A scooter's shopping basket hangs on a flat steel plate in front of the steering column. We need the piece that holds the plate at its distance; two are used, one above the other, 60 mm apart.

From the column's axis: the column's front is at 14 mm (it is a round tube, 28 mm in diameter) and the back of the plate at 40.8 mm. An M6 bolt comes through the column from behind at each place and screws into the plate.

The basket holds 30 N, centred about 133 mm ahead of the axis. That moment puts some 67 N on each bolt. Outdoor use. Yearly need: 24,000.

The gap is 40.8 - 14 = 26.8 mm, and that is the length. With 67 N on each bolt strength decides nothing, so the cheapest stock form will do: mild steel tube, 12 mm in diameter with a 2.7 mm wall.

Its 6.6 mm bore passes the M6 bolt and keeps the piece centred on it. The wall gives the plate a ring to be clamped against.

Both ends are sawn square. On the round column the piece therefore touches along a line only. A saddle-shaped end would sit better, but it would need a second cut and could be fitted the wrong way round. For this load the plain end is enough.

After sawing, the pieces are tumbled to take off the burrs and powder coated against rain.

CAD program (OpenSCAD, mm):

```openscad
// Hanger standoff.

$fn = 96;

COLUMN_D = 28;
HANGER_Y = -44.8;
HANGER_T = 4;

d = 12;
wall = 2.7;
start = HANGER_Y + HANGER_T;
end = -COLUMN_D / 2;

translate([0, start, 0])
    rotate([-90, 0, 0])
        linear_extrude(height = end - start)
            difference() {
                circle(d = d);
                circle(r = d / 2 - wall);
            }
```
